A delivery robot shows itself in dim corridors by a light strip at each corner of its base cover. This part closes the strip's window and spreads the light of a few LEDs.

Datum: robot centre at floor level; x to the robot's left, y rearward, z up.
- Cover: 3 mm wall, nose at y −236, outer corner radius 95 centred at x 107, y −141.
- Window, seen from the front: corners (x, z) at (73, 161), (189, 161), (197, 183) and (86, 183), rounded by 4, all at y −189. It widens inward by 0.6 degrees a side, along y.
- Outside flush with the cover. It is fitted from inside and must not push out.
- LED board behind: 80 × 38, centred at x 116, z 163, front face at y −213.6. Don't touch it.
- Indoor use, wiped with cleaners, knocked by luggage.
- 2,000 a year of this hand.

The strip must follow a curved corner, glow evenly and survive luggage. Opal polycarbonate spreads the light and takes the knocks, and moulding gives the curve directly. An even glow also needs LEDs behind the whole strip, and one flat board does not reach its outer end (see below).

The body is a 3 mm piece of the cover's own shape, so it lies flush. Its edges keep 0.2 mm from the window all round and carry the same 0.6 degree draft along y. It therefore slides in from behind, and the mould opens the same way.

A 2 mm thick rim behind the wall reaches 3.7 mm past the body's edge. It gives the adhesive a land and stops the diffuser from being pushed outward. The rim is open in the middle, so the lit area stays 3 mm thick but for a border of 1.8 mm, where the rim makes it 5 mm and a little darker. It ends at x = 195, where the cover has turned almost along the direction of entry. Near the board's outer end the rim still clears it by about 2.5 mm.

With this board alone, the strip does not glow evenly. The board is flat and shines forward, but outward of x = 164 the body curves back behind the board's front face. The last 50 mm or so, over a third of the strip's length, get no direct light from it. The cover's designer is therefore asked for a second LED board at this end: 40 mm long and 20 high, turned 55 degrees from the first to face the curve. The middle of its front lies at x = 174, y = −188 and z = 172, which is 10 mm behind the body. It needs a bent bracket, as the cover's mould opens along y and forms no bosses square to this board. At its outer end the deck's corner leaves 5 mm for board and bracket together. The diffuser's rim clears the second board by over 5 mm, so its shape suits both boards. Until the cover has the second one, the outer end stays dark.

The model, in CadQuery:

```python
"""Diffuser left."""

import math
import cadquery as cq


def slope(degrees):
    return math.tan(math.radians(degrees))


WALL = 3
LEAST_DRAFT = 0.6
SILL_Z = 272
SKIRT_W, SKIRT_L, SKIRT_R = 201, 236, 95  # half width at the nose, half length, corner
SKIRT_DRAFT = 0.75  # the sides narrow toward nose and tail
SKIRT_Z = 33.5
LIGHT = ((73, 161), (189, 161), (197, 183), (86, 183))  # x and z of a light's corners
DIFFUSER_END_Y = -166


def across(y):
    """The sketch plane at y: x to the right, z up, facing the front."""
    return cq.Workplane("XZ", origin=(0, y, 0))


def box(x0, x1, y0, y1, z0, z1):
    return cq.Workplane("XY").box(x1 - x0, y1 - y0, z1 - z0, centered=False).translate((x0, y0, z0))


def skirt_x(y, inset=0):
    """Half width of the base's front half, which narrows toward its nose by the draft."""
    return SKIRT_W + (y + SKIRT_L) * slope(SKIRT_DRAFT) - inset


def light_window(grow):
    """The prism of the light on the +x side, drafted so that the diffuser enters from inside."""
    reach = 100
    radius = 4
    return (
        across(reach - SKIRT_L - 5)
        .polyline(LIGHT)
        .close()
        .offset2D(-radius)
        .offset2D(radius + grow + 0.5)
        .extrude(reach, taper=LEAST_DRAFT)
    )


def skirt_layer(inset):
    """A layer of the base's plan."""
    back = 20
    nose = inset - SKIRT_L
    return (
        cq.Workplane("XY", origin=(0, 0, SKIRT_Z))
        .polyline([
            (-skirt_x(back, inset), back),
            (-skirt_x(nose, inset), nose),
            (skirt_x(nose, inset), nose),
            (skirt_x(back, inset), back),
        ])
        .close()
        .extrude(SILL_Z - SKIRT_Z)
        .edges("|Z")
        .edges("<Y")
        .fillet(SKIRT_R - inset)
    )


def make_diffuser_left():
    lens = skirt_layer(0).cut(skirt_layer(WALL)).intersect(light_window(-0.2))
    # bonding flange
    flange = (
        light_window(3.5)
        .cut(light_window(-2))
        .intersect(skirt_layer(WALL).cut(skirt_layer(WALL + 2)))
        .intersect(box(0, LIGHT[2][0] - 2, -SKIRT_L, 0, 0, SILL_Z))
    )
    return lens.union(flange).intersect(box(0, SKIRT_W + 10, -SKIRT_L - 10, DIFFUSER_END_Y, 0, SILL_Z))


result = make_diffuser_left()
```
